- Carries a cable clamp on the underside of a platform leg, so that the moving leads never flex at their plugs.
- Datum: the leg's lower pin, measured along the leg.
- It mounts on the flat edge of a 12 mm aluminium plate, from 44 to 56 mm, with two M5 threads at 50 mm, 20 mm apart.
- Beyond the plate, tie rods run 1 mm below the level of that mounting face.
- The clamp is 18 mm long and 68 mm wide, centred at 139 mm. Its two M4 screws are 54 mm apart and come from outside.
- Load: a snagged lead pulls with 100 N, square to the leg's side.
- Indoors. 240 a year.

The mounting face and the clamp can lie in one plane, since the tie rods stay 1 mm below it. So a flat plate does the job without a bend. It is laser-cut from 6061-T6, then drilled and tapped.

The pull is away from the leg, so the M5 screws hold it, and it acts 139 − 50 = 89 mm beyond them. There the plate is about 39 mm wide, or 28 mm without the two 5.5 mm holes, and 6 mm thickness gives 8,900 / (28 × 6² / 6) = 53 MPa, where 6061-T6 yields at about 240 MPa. The same 6 mm gives the M4 screws more than eight turns, so no nuts are needed on the side of the tie rods.

The outline widens from 36 mm at the foot to 68 mm under the clamp and stays parallel for the clamp's length. The corners have a 3 mm radius, as hands reach in here to unplug the leads.

The model, in build123d:

```python
"""Lead bracket. X runs along the leg from its lower pin."""

from build123d import *

CLEARANCE = {4: 4.5, 5: 5.5, 6: 6.6, 8: 9}
FORK_PLATE_Z, FORK_PLATE_T = 44, 12
BRACKET_T = 6
BRACKET_FROM = 42
BRACKET_FOOT_W = 36
BRACKET_CORNER = 3
BRACKET_SCREWS = [(FORK_PLATE_Z + FORK_PLATE_T / 2, side * 10) for side in (-1, 1)]
JAW_Z = 139
JAW_L = 18
JAW_W = 68
JAW_SCREWS = [(0, side * 27) for side in (-1, 1)]
BRACKET_SIDE = [(BRACKET_FROM, BRACKET_FOOT_W / 2), (JAW_Z - JAW_L / 2, JAW_W / 2), (JAW_Z + JAW_L / 2, JAW_W / 2)]
BRACKET = [(x, -y) for x, y in BRACKET_SIDE] + BRACKET_SIDE[::-1]

with BuildPart() as part:
    with BuildSketch() as plan:
        Polygon(*BRACKET, align=None)
        fillet(plan.vertices(), BRACKET_CORNER)
    extrude(amount=BRACKET_T)
    with Locations(*BRACKET_SCREWS):
        Hole(CLEARANCE[5] / 2)
    with Locations((JAW_Z, 0)):
        with Locations(*JAW_SCREWS):
            Hole(4 / 2)

result = part.part
```
